Cover for a mechanical position counter on a lead screw. x runs from the counter's back face towards the operator's knob, z from the screw's axis towards the reading side, y across.

- Back frame, ABS: rim at x = 3, outline 32 × 45 mm with 3.5 mm corners, z = −15 to 30. Its lip, 28.8 × 41.8 mm, stands 1.5 mm forward.
- Number wheels: 15 mm across, axis at x = 16.3, z = 19.3, drums from y = −11 to 10.5. The view must tilt 18° towards the knob.
- Clear pane: 24 × 8.5 mm outside with 2 mm corners, edges tapering inward at 20°.
- Wheel axle: 2.5 × 28.5 mm, centred, in frame slots that open forward. The cover must keep it there.
- Rotating hub: 19.8 mm, passing out at the front. A 22 mm shoulder inside ends at x = 25.2. Its M4 set screw at x = 30.5 must stay in reach.
- Label on the front: 23 × 10 mm.
- Keeps dust out; never reopened.
- 2,000 a year.

The cover closes the counter for good, so it is moulded in ABS like the frame and solvent-cemented over the frame's lip, with 0.1 mm around it. Walls are an even 1.5 mm, with 0.5° of draft along the screw.

The top slopes at 18°, and the window opening is centred over the wheels, which clear the sloping wall by 0.6 mm. The opening needs a slide, as it lies across the main pull. Its edges taper at 20°, 2° more than the slope, so the slide can draw out square to the screw. The same taper seats the pane from outside.

Two ribs, 1.5 mm square, reach back to within 0.05 mm of the wheel axle and keep it in its slots. The side walls stop it endwise.

The front face is at 27 mm, 1.5 mm short of the set screw's hole. The 20 mm hub hole leaves 0.1 mm all round, and the shoulder behind covers that gap against dust. A field sunk 0.2 mm takes the label.

The model, in CadQuery:

```python
"""Counter housing. Here x runs away from the knob, against the brief's: the front face is at x = -27."""

import math
import cadquery as cq

EDGE = 0.5
FIT, PLAY, GAP = 0.05, 0.2, 0.1  # the ribs' extra length, extra spacing, and overlap with the front wall; GAP - FIT is their gap to the axle
DRAFT = 0.5
CASE_W, CASE_H, CASE_TOP, CASE_R = 32, 45, 30, 3.5
BACK_L, CASE_L, WALL = 3, 27, 1.5
SLOPE_X, SLOPE = -14.5, 18
WINDOW_L = 24
WINDOW_W = 8.5
WINDOW_R = 2
WINDOW_AT = 5
WINDOW_TAPER = 20
LABEL, LABEL_Z, LABEL_DEPTH = (23, 10), 17, 0.2  # sunk field on the front
HUB_D = 20
AXLE_D = 2.5
WHEEL_X = -16.3
WHEEL_Z = 19.3
SLOPE_PLANE = cq.Plane(
    cq.Location((SLOPE_X, 0, CASE_TOP), (0, -SLOPE, 0)) * cq.Location((-WINDOW_AT, 0, 0))
)


def end_face(x, way):
    """The plane across the screw at x that looks along way (1 or -1); its y is up."""
    return cq.Plane(origin=(x, 0, 0), xDir=(0, way, 0), normal=(way, 0, 0))


def case_form(inset):
    """The counter housing as a solid, or the room in it."""
    above = cq.Workplane(SLOPE_PLANE).workplane(offset=-inset).rect(100, 100).extrude(50)
    return (
        cq.Workplane(end_face(-BACK_L, -1))
        .center(0, CASE_TOP - CASE_H / 2)
        .rect(CASE_W - 2 * inset, CASE_H - 2 * inset)
        .extrude(CASE_L - BACK_L - inset, taper=DRAFT)
        .cut(above)
        .edges()
        .filter(lambda e: e.Center().x < SLOPE_X - WALL or abs(e.tangentAt(0.5).x) > 0.5)
        .fillet(CASE_R - inset)
    )


def pane():
    """The window's tapered seat, through the housing's wall and on outward."""
    grow = 2 * WALL * math.tan(math.radians(WINDOW_TAPER))
    outline = (
        cq.Sketch()
        .rect(WINDOW_W + grow, WINDOW_L + grow)
        .vertices()
        .fillet(WINDOW_R + grow / 2)
    )
    return (
        cq.Workplane(SLOPE_PLANE)
        .workplane(offset=WALL)
        .workplane(invert=True)
        .placeSketch(outline)
        .extrude(2 * WALL, taper=WINDOW_TAPER)
    )


# two ribs keep the wheel axle in its slots
ribs = (
    cq.Workplane(end_face(WALL - GAP - CASE_L, 1))
    .center(0, WHEEL_Z)
    .rarray(CASE_W - 3 * WALL + PLAY, 1, 2, 1)
    .rect(WALL, WALL)
    .extrude(CASE_L - WALL + WHEEL_X - AXLE_D / 2 + FIT, taper=DRAFT)
)
label = (
    cq.Workplane(end_face(-CASE_L, 1))
    .center(0, LABEL_Z)
    .placeSketch(cq.Sketch().rect(*LABEL).vertices().fillet(EDGE))
    .extrude(LABEL_DEPTH)
)
hub = cq.Workplane("YZ").circle(HUB_D / 2).extrude(-2 * CASE_L)

housing = (
    case_form(0)
    .cut(case_form(WALL))
    .union(ribs)
    .cut(label)
    .cut(hub)
    .cut(pane())
)

result = housing
```
